We need the loose lever of a robot's swivel stop. It lets the turret turn a little more than a full turn before it is stopped.

The lever swings freely on a 16 mm shoulder screw that stands 470 mm from the swivel axis. Between boss and screw head there is 20.5 mm. At 31° to either side a fixed block waits. Its flat face is parallel to a line from the pivot at that angle, 15 mm outside it, and backs the lever from 58 to 83 mm out.

A dog on the turret, its nose at 400 mm radius, presses on the opposite side, 73 to 83 mm from the pivot. Their heights overlap by 18 mm if the lever fills the gap. The drive can push with 24 kN; in a crash the dog's nose gives way at 115 kN.

The place is dusty and oily. 150 a year.

The dog and the block press on opposite sides at nearly the same place, so the lever is squeezed and hardly bent. A plain straight bar does the job.

The block faces lie 15 mm from the pivot's line, which makes the bar 30 mm wide. It is 20 mm thick, which leaves 0.5 mm of float under the screw head. The dog touches up to 83 mm from the pivot, so the straight sides run to 100 mm before the round end starts.

At the drive's peak, the dog pushes with 24 kN along its path. At the stop that path lies about 35° off the square to the lever's side, so the contact carries 24 / cos 35° = 29 kN. On about 9 × 18 mm that gives roughly 180 MPa. S355 stands that without hardening. A crash may mark the lever, which is cheap to replace.

It is laser-cut from plate. Only the eye needs accuracy, so it is drilled and reamed to 16 mm. Zinc plating keeps it from rusting tight on its screw.

The model, in OpenSCAD:

```openscad
// Stop lever.

$fn = 96;

STOP_LENGTH = 100;
STOP_WIDTH = 30;
STOP_PLATE = 20;
STOP_SCREW = 16;

eps = 0.01;

module outline() {
    hull()
        for (x = [0, STOP_LENGTH])
            translate([x, 0])
                circle(d = STOP_WIDTH);
}

module lever() {
    difference() {
        linear_extrude(height = STOP_PLATE)
            outline();
        translate([0, 0, -eps])
            cylinder(d = STOP_SCREW, h = STOP_PLATE + 2 * eps);
    }
}

lever();
```
